A mud-sampling arm swings through 50° on a fixed stainless shaft, inside a flooded box under a survey vehicle. Each of its two side plates needs a bearing, so four a year.

Use the plate's outer face as datum. The plate is 5 mm stainless steel with a 25 mm bore. The shaft is 19.8 mm in diameter. The box's aluminium wall stands 74 mm outboard of the plate, and nothing else keeps the arm in the middle of the box. Cables loop round the pivot at a radius of 38 mm.

Each bearing takes up to 1.1 kN across the shaft when the drive stalls. Movement is slow, under 3° a second, in water with fine silt. Nobody will grease it, and it has to come out for renewal with simple tools.

Slow, wet and ungreased running suits acetal: it slides on stainless steel without oil, hardly swells and can't corrode.

One turned piece does two jobs. Its 25.08 mm end is pressed through the plate and stands 3 mm out on the inside. A 32 mm body then runs outboard for 73.7 mm, and stops 0.3 mm short of the wall. With one on each side, the arm stays in the middle without separate spacers. The body's shoulder on the plate keeps the bush from going through, and the wall keeps it from coming out. At 32 mm it is well clear of the cables.

The bore is 20 mm, or 0.2 mm over the shaft, since it closes a little when pressed in and wet. If only the 8 mm within and beside the plate carry the load, the pressure is 1100 / (20 × 8) = 7 MPa, which acetal bears at this speed.

The model, in CadQuery:

```python
"""Pivot bush."""

import cadquery as cq

BOX_HALF = 128
BOX_T = 4
BOX_INNER = BOX_HALF - BOX_T
SHAFT_D = 20
ARM_Y = 45
ARM_T = 5

PIVOT_BUSH_D = 25


def make_pivot_bush():
    """From the arm plate's outer face; captive between that and the wall, it also keeps the arm in the middle of the box."""
    bore, seat, end = SHAFT_D, PIVOT_BUSH_D + 0.08, BOX_INNER - ARM_Y - ARM_T - 0.3
    spigot = (
        cq.Workplane("XY")
        .circle(seat / 2)
        .extrude(-ARM_T - 3)
        .faces("<Z")
        .edges()
        .chamfer(0.6)
    )
    return (
        cq.Workplane("XY")
        .circle(32 / 2)
        .extrude(end)
        .faces("<Z or >Z")
        .edges()
        .chamfer(0.5)
        .union(spigot)
        .faces(">Z")
        .workplane()
        .hole(bore)
        .edges(cq.selectors.RadiusNthSelector(0))
        .chamfer(0.5)
    )


result = make_pivot_bush()
```
